- Covers the axle's end on a cart wheel, keeps dirt out, and is the wheel's bright centre.
- Datum: the hub's flat outer face, on the wheel's axis.
- The face is 84 mm across, with a 34 mm recess in the middle.
- A bolt head, 15 mm over its corners, stands 5.3 mm out of it and can move 1 mm further.
- The hub has seven pilot holes for 3.5 mm tapping screws, evenly spaced on a 31 mm radius. Screw heads are 6.6 mm across.
- The cap turns with the wheel and comes off to reach the bolt.
- Knocks from door frames, rain, detergent.
- Two wheels a cart: 2,400 a year.

The shape is a shallow cup with a flange. The cup is 14 mm high inside, so it clears the bolt head by more than 7 mm even when the axle has moved. Its wall stands outside the hub's 34 mm recess and slopes 2 mm over its height, which lets the piece leave its mandrel.

The flange reaches a radius of 38 mm, inside the hub's edge at 42. The bend into it has a 3 mm radius and ends before the screw heads begin, so they sit flat.

I spin it from 0.8 mm stainless 304. Spinning needs only a mandrel, which suits 2,400 a year better than a drawing tool. The seven 4 mm holes are drilled afterwards in a jig, since spinning would pull them out of round.

The part in FreeCAD (millimetres):

```python
"""Hub cap."""

import math

import FreeCAD as App
import Part
from FreeCAD import Vector

SPOKES = 7
HUBCAP_T, HUBCAP_R, HUBCAP_CUP, HUBCAP_HIGH, HUBCAP_BEND, HUBCAP_SCREW_R, HUBCAP_HOLE = 0.8, 38, 22, 14, 3, 31, 4


def hub_cap_section():
    """Half the cap's section, from the axis out. HUBCAP_CUP and HUBCAP_HIGH are sizes of its inner face, and the metal lies outside that."""
    top, foot = HUBCAP_CUP - 1, HUBCAP_CUP + 1
    wall = math.hypot(foot - top, HUBCAP_HIGH)
    ux, uz = (foot - top) / wall, HUBCAP_HIGH / wall  # down the sloping wall
    k = uz / (1 + ux)  # tangent of half the bend angle
    lean = HUBCAP_T * k
    inner = HUBCAP_BEND * k  # from a corner to the start of its bend
    outer = (HUBCAP_BEND + HUBCAP_T) * k
    high = HUBCAP_HIGH + HUBCAP_T

    # each bend's two arcs share a centre
    top_centre = Vector(top - inner, 0, HUBCAP_HIGH - HUBCAP_BEND)
    foot_centre = Vector(foot + outer, 0, HUBCAP_BEND + HUBCAP_T)
    half = math.atan(k)
    middle = Vector(math.sin(half), 0, math.cos(half))  # from the top centre to the middle of its arcs
    to_inner = middle * HUBCAP_BEND
    to_outer = middle * (HUBCAP_BEND + HUBCAP_T)

    p = [
        Vector(0, 0, HUBCAP_HIGH),
        Vector(top - inner, 0, HUBCAP_HIGH),
        Vector(top + inner * ux, 0, HUBCAP_HIGH - inner * uz),
        Vector(foot - outer * ux, 0, outer * uz),
        Vector(foot + outer, 0, 0),
        Vector(HUBCAP_R, 0, 0),
        Vector(HUBCAP_R, 0, HUBCAP_T),
        Vector(foot + lean + inner, 0, HUBCAP_T),
        Vector(foot + lean - inner * ux, 0, HUBCAP_T + inner * uz),
        Vector(top + lean + outer * ux, 0, high - outer * uz),
        Vector(top + lean - outer, 0, high),
        Vector(0, 0, high),
    ]
    edges = [
        Part.LineSegment(p[0], p[1]),
        Part.Arc(p[1], top_centre + to_inner, p[2]),
        Part.LineSegment(p[2], p[3]),
        Part.Arc(p[3], foot_centre - to_outer, p[4]),
        Part.LineSegment(p[4], p[5]),
        Part.LineSegment(p[5], p[6]),
        Part.LineSegment(p[6], p[7]),
        Part.Arc(p[7], foot_centre - to_inner, p[8]),
        Part.LineSegment(p[8], p[9]),
        Part.Arc(p[9], top_centre + to_outer, p[10]),
        Part.LineSegment(p[10], p[11]),
        Part.LineSegment(p[11], p[0]),
    ]
    return Part.Face(Part.Wire([edge.toShape() for edge in edges]))


screw_holes = []
for i in range(SPOKES):
    angle = math.radians(180 / SPOKES + i * 360 / SPOKES)
    base = Vector(HUBCAP_SCREW_R * math.cos(angle), HUBCAP_SCREW_R * math.sin(angle), -HUBCAP_HIGH)
    screw_holes.append(Part.makeCylinder(HUBCAP_HOLE / 2, 2 * HUBCAP_HIGH, base))

result = hub_cap_section().revolve(Vector(0, 0, 0), Vector(0, 0, 1), 360).cut(screw_holes)
Part.show(result)
```
